A small indoor rover rolls on two of these drive wheels, 100 a year, each carrying up to 3 N and taking a servo's stall torque of 0.34 N·m. Measured outward from the wheel's inner face, the servo's round horn has the back of its disc at 4.5 mm; the disc is 21 mm across and 2.5 thick, with an 8.6 mm boss reaching 4.2 mm inward and 1.6 mm holes every 30° on an 8.5 mm radius, for 2.2 × 5 screws with 4 mm heads. The tyre is an O-ring, 50 × 4, that must run at 62 mm outside diameter with its middle at 3.5 mm; nothing may stand inward of the inner face, where the frame passes 1.4 mm away, and there are 12 mm free outward.

A 62 mm tyre with a 4 mm cord needs a groove floor of 54 mm, which stretches the 50 mm ring by 8 % and holds it without glue. The groove's 45° flanks touch the cord and print without support.

The wheel is PLA, 7 mm wide, printed on its inner face. That puts the horn's seat on top: a recess 21.4 mm wide and 2.5 deep, so the horn ends flush. Four screws come from behind with their heads in recesses 2 mm deep, out of the frame's way. They pass 2.5 mm of wheel and leave 2.5 mm of thread, the horn's full thickness. At stall each carries 0.34 / (4 × 0.0085) = 10 N.

Three spokes join hub and rim. Each is a 3 mm web on an 8 × 3 mm flange, a T-section that resists side knocks, with the flange flat on the bed.

CAD program (build123d, mm):

```python
"""Wheel. Grooved rim, three T-section spokes and a hub that takes the horn flush. Origin: middle of the inner face."""

import math
from build123d import *

PLAY = 0.2  # a side, between a print and what slides into it
LEAD_IN = 0.4
AXLE_Z = 31
TYRE_CORD = 4  # O-ring 50 x 4, drawn as it is stretched onto the rim
RIM_D, RIM_BORE, WHEEL_W = 57, 43, 7
HUB_D = 26.4
SPOKES, SPOKE_W, SPOKE_FLANGE_W, SPOKE_FLANGE_T = 3, 3, 8, 3
HORN_D = 21
HORN_T = 2.5
HORN_HUB_D = 8.6
HORN_HOLE_R = 8.5
HORN_SCREWS, HORN_SCREW, HORN_SCREW_L = 4, 2.2, 5  # blunt, so that their full thread runs through the whole horn
HORN_HEAD_D = 4
HORN_SINK = WHEEL_W - HORN_SCREW_L

rim, floor, mid = RIM_D / 2, AXLE_Z - TYRE_CORD, WHEEL_W / 2
flat = TYRE_CORD / 2 * math.tan(math.radians(22.5))  # 45 degree flanks, tangent to the cord
mouth = flat + rim - floor
with BuildPart() as wheel:
    with BuildSketch(Plane.XZ):
        Polygon((RIM_BORE / 2, 0), (rim - LEAD_IN, 0), (rim, LEAD_IN), (rim, mid - mouth), (floor, mid - flat), (floor, mid + flat), (rim, mid + mouth),
                (rim, WHEEL_W - LEAD_IN), (rim - LEAD_IN, WHEEL_W), (RIM_BORE / 2, WHEEL_W), align=None)
    revolve(axis=Axis.Z)
    Cylinder(HUB_D / 2, WHEEL_W, align=(Align.CENTER, Align.CENTER, Align.MIN))
    for width, height in ((SPOKE_W, WHEEL_W), (SPOKE_FLANGE_W, SPOKE_FLANGE_T)):
        with BuildSketch():
            with PolarLocations((HUB_D + RIM_BORE) / 4, SPOKES):
                Rectangle((RIM_BORE - HUB_D) / 2 + 2, width)
        extrude(amount=height)
    with Locations((0, 0, WHEEL_W)):
        CounterBoreHole(HORN_HUB_D / 2 + PLAY, HORN_D / 2 + PLAY, HORN_T)
    with Locations(Rot(X=180)):
        with PolarLocations(HORN_HOLE_R, HORN_SCREWS):  # screws into the back of the horn
            CounterBoreHole(HORN_SCREW / 2 + PLAY, HORN_HEAD_D / 2 + PLAY, HORN_SINK)
    chamfer([e for e in wheel.edges().filter_by(GeomType.CIRCLE).group_by(Axis.Z)[-1] if abs(e.radius - HORN_D / 2 - PLAY) < 0.01], LEAD_IN)

result = wheel.part
```
